- Closes the left side of a robot's shoulder over a motor and its cables.
- It sits on a flat machined rim, about 152 mm wide and 154 high. Datum: that face and the motor's axis.
- Six M4 threads lie on a 133 mm circle, the first 30° above level.
- The motor's end, 51 mm in diameter, stands 21 mm out of the face. It turns with the upper arm, while the cover stays with the shoulder.
- Cable loops lie round it, out to a radius of 59 mm and 10 mm from the face. They move as the joint turns.
- It keeps out paint mist and wash water, and carries no load.
- 80 a year, in the arm's colour.

With no load and 80 pieces a year, a mould wouldn't pay, so the cover is printed from PA12 powder, smoothed and painted. That also makes a domed shell with bosses inside as easy as a flat lid.

The motor sets the height. The crown is 25 mm high with a 3 mm wall, so 22 mm remain inside for the 21 mm that stick out. The sides round off gently from the rim, and where the cables lie the room is still over 60 mm in radius.

Each screw passes a boss with 4 mm of nylon under its head, in a sunk seat. The rim follows the shoulder's outline and is flat, for a bead of liquid gasket. The bosses end level with it, and each gets a ring of the same gasket round its hole. The threads run right through into the shoulder, so the screws go in with medium thread locker, which seals them; without both, wash water would creep in past the screws.

The model, in CadQuery:

```python
"""Motor cover. x runs along the motor's axis and out of the shoulder, and z is up; the shoulder's face lies at x = 104."""

import math
import cadquery as cq

CLEAR = {3: 3.4, 4: 4.5, 5: 5.5, 6: 6.6, 8: 9, 10: 11, 12: 13.5}
HEAD = {3: 5.5, 4: 7, 5: 8.5, 6: 10, 8: 13, 10: 16, 12: 18}
HEAD_ROWS = ((0, 125, 93, 14, 77), (27, 122, 91.5, 15, 76.3), (54, 114, 88.5, 20, 75.6), (80, 100, 83, 37, 74.9), (106, 79, 75.5, 68, 74.2))  # x, top, half depth, corner, barrel
SHOULDER_X = 104
SHOULDER_SCREWS = (133, 6, 4)
MOTOR_COVER = (25, 50)


def outline(x, circles):
    """The wire at x that runs anticlockwise round circles (u, v, radius)."""
    pairs = list(zip(circles, [*circles[1:], circles[0]]))
    ways = [math.atan2(b[1] - a[1], b[0] - a[0]) - math.acos((a[2] - b[2]) / math.dist(a[:2], b[:2])) for a, b in pairs]

    def rim(c, way):
        return (c[0] + c[2] * math.cos(way), c[1] + c[2] * math.sin(way))

    wire = cq.Workplane("YZ", origin=(x, 0, 0)).moveTo(*rim(circles[0], ways[-1]))
    for k, (a, b) in enumerate(pairs):
        half = (ways[k] - ways[k - 1]) % math.tau / 2
        wire = wire.threePointArc(rim(a, ways[k] - half), rim(a, ways[k])).lineTo(*rim(b, ways[k]))
    return wire.close().val()


def shrunk(circles, by):
    return [(u, v, r - by) for u, v, r in circles]


def layers(rows):
    """A smooth solid along x through outlines: rows of (x, circles in y and z)."""
    return cq.Workplane(obj=cq.Solid.makeLoft([outline(x, circles) for x, circles in rows]))


def dome(circles, x, height, edge, wall=0):
    """A cushion on the plane at x, or with wall the room in it."""
    turns = [math.radians(a) for a in (0, 18, 36, 54, 70, 82)]
    rise = [(height - wall + bool(wall)) * math.sin(t) / math.sin(turns[-1]) - bool(wall) for t in turns]
    return layers([(x + h, shrunk(circles, 1.4 * wall + edge * (1 - math.cos(t)))) for h, t in zip(rise, turns)])


def pins(x, bolts, diameter, length):
    """A cylinder along x on each point of a bolt circle, which is turned by half a step."""
    d, n = bolts[:2]
    return cq.Workplane("YZ", origin=(x, 0, 0)).polarArray(d / 2, 180 / n, 360, n).circle(diameter / 2).extrude(length)


def cover(skin, room, x, bolts, grip):
    """A printed shell with a boss and a sunk seat for each screw; the screws stand on its rim at x and look outward."""
    m = bolts[2]
    hollow = room.cut(pins(x - 2, bolts, HEAD[m] + 5.6, 60))
    return (
        skin.cut(hollow)
        .cut(pins(x - 1, bolts, CLEAR[m], 61))
        .cut(pins(x + grip, bolts, HEAD[m] + 1.2, 60 - grip))
    )


def head_circles(top, half, corner, barrel):
    return [(0, 0, barrel), (half - corner, top - corner, corner), (corner - half, top - corner, corner)]


COVER_WALL, COVER_GRIP = 3, 4


def shoulder_dome(height, edge):
    rim = shrunk(head_circles(*HEAD_ROWS[-1][1:]), -0.3)
    return cover(dome(rim, SHOULDER_X, height, edge), dome(rim, SHOULDER_X, height, edge, COVER_WALL), SHOULDER_X, SHOULDER_SCREWS, COVER_GRIP)


result = shoulder_dome(*MOTOR_COVER)
```
